- Female contact for one pole of a 230 V plug-in surge arrester. It joins a motor plug's pin to an internal wire.
- Datum: a ring shoulder in the plastic insert, facing backward.
- Ahead of it: a round chamber, 3.6 mm wide at the shoulder and 3.37 mm at its floor, 11 mm on.
- Behind it: a 4.3 mm bore, 5 mm long. In its first 2 mm, six crush ribs leave 4.12 mm. The contact enters from behind, already wired.
- A 2 mm pin enters from the front; its tip stops 6 mm ahead of the shoulder.
- Earth's contact point: 10.8 mm ahead of the shoulder; this pole must touch later. The motor plug's earth blade reaches 2.5 mm further than its pins.
- Wire: 1.5 mm² stranded copper, from behind, on the axis.
- Resin poured in behind must not reach the pin.
- 10 A continuous; 4 kA surges (8/20 µs). Plugging pushes it back, unplugging pulls it forward.
- Outdoors, -20 to +70 °C; 90,000 a year.

The contact has to grip a 2 mm pin by its own spring, so I choose phosphor bronze, tinned. Being round, it is turned from rod, then slit crosswise into four tines 9 mm long.

The mouth is 1.7 mm, so the pin spreads each tine about 0.17 mm where it bears, on the mouth's back edge, 8 mm from the tine's root; I estimate 2.2 N a tine, to be tested. Behind the mouth the bore widens to 2.2 mm, so the pin touches only the tines' free ends. Outside they taper from 3.4 to 2.9 mm. Spread, their tips measure 3.3 mm in a chamber of 3.38 mm there; untapered they would jam. The mouth ends 10.5 mm ahead of the shoulder, just behind the earth's contact point.

A 4.2 mm collar bites the crush ribs until the resin sets. Then the shoulder takes the pull and the resin behind the collar the push.

The wire is crimped into a 1.8 mm blind hole, so resin can't creep through to the pin.

The model, in FreeCAD:

```python
"""Contact sleeve. Z runs forward from the back of the crimp barrel; the insert's shoulder, the brief's datum, is at SHOULDER_Z = 6.5.

Its mouth is 0.3 narrower than the pin, on which each of the four tapered tines presses with about 2.2 N.
"""

import FreeCAD as App
import Part
from FreeCAD import Vector
from math import radians, tan

PLAY = 0.1
BORE_D = 4.3
CRIMP_D, CRIMP_L, CUP_D, CUP_L, COLLAR_D, COLLAR_L, LEAD_IN = 2.8, 4.5, 1.8, 4.5, BORE_D - PLAY, 2, 0.1
SLEEVE_D, SLEEVE_L, SLEEVE_BORE, SLEEVE_DEPTH = 3.4, 17, 2.2, 9.5
TINE_D, MOUTH_D, MOUTH_L, SLIT_W, SLIT_L = 2.9, 1.7, 1, 0.5, 9
SHOULDER_Z = CRIMP_L + COLLAR_L


def slope(angle):
    return tan(radians(angle))


def drilled(d, z, way):
    """The floor of a drilled hole at z, from its wall to its point."""
    return [(d / 2, z), (0, z + way * d / 2 / slope(70))]


CRIMP_END = [*drilled(CUP_D, CUP_L, 1)[::-1], (CUP_D / 2, 0), (CRIMP_D / 2, 0), (CRIMP_D / 2, CRIMP_L), (COLLAR_D / 2, CRIMP_L),
             (COLLAR_D / 2, SHOULDER_Z - 4 * LEAD_IN), (COLLAR_D / 2 - LEAD_IN, SHOULDER_Z)]

root, lip = SLEEVE_L - SLIT_L, SLEEVE_L - MOUTH_L
profile = [*CRIMP_END, (SLEEVE_D / 2, SHOULDER_Z), (SLEEVE_D / 2, root), (TINE_D / 2, SLEEVE_L),
           (MOUTH_D / 2 + 2 * LEAD_IN, SLEEVE_L), (MOUTH_D / 2, SLEEVE_L - 2 * LEAD_IN),
           (MOUTH_D / 2, lip), (SLEEVE_BORE / 2, lip), (SLEEVE_BORE / 2, root), (MOUTH_D / 2, root),
           *drilled(MOUTH_D, SLEEVE_L - SLEEVE_DEPTH, -1)]
wire = Part.makePolygon([Vector(r, 0, z) for r, z in profile + profile[:1]])
sleeve = Part.Face(wire).revolve(Vector(0, 0, 0), Vector(0, 0, 1), 360)

for x, y in ((SLIT_W, COLLAR_D), (COLLAR_D, SLIT_W)):
    sleeve = sleeve.cut(Part.makeBox(x, y, 2 * SLIT_L, Vector(-x / 2, -y / 2, root)))

result = sleeve.removeSplitter()
Part.show(result)
```
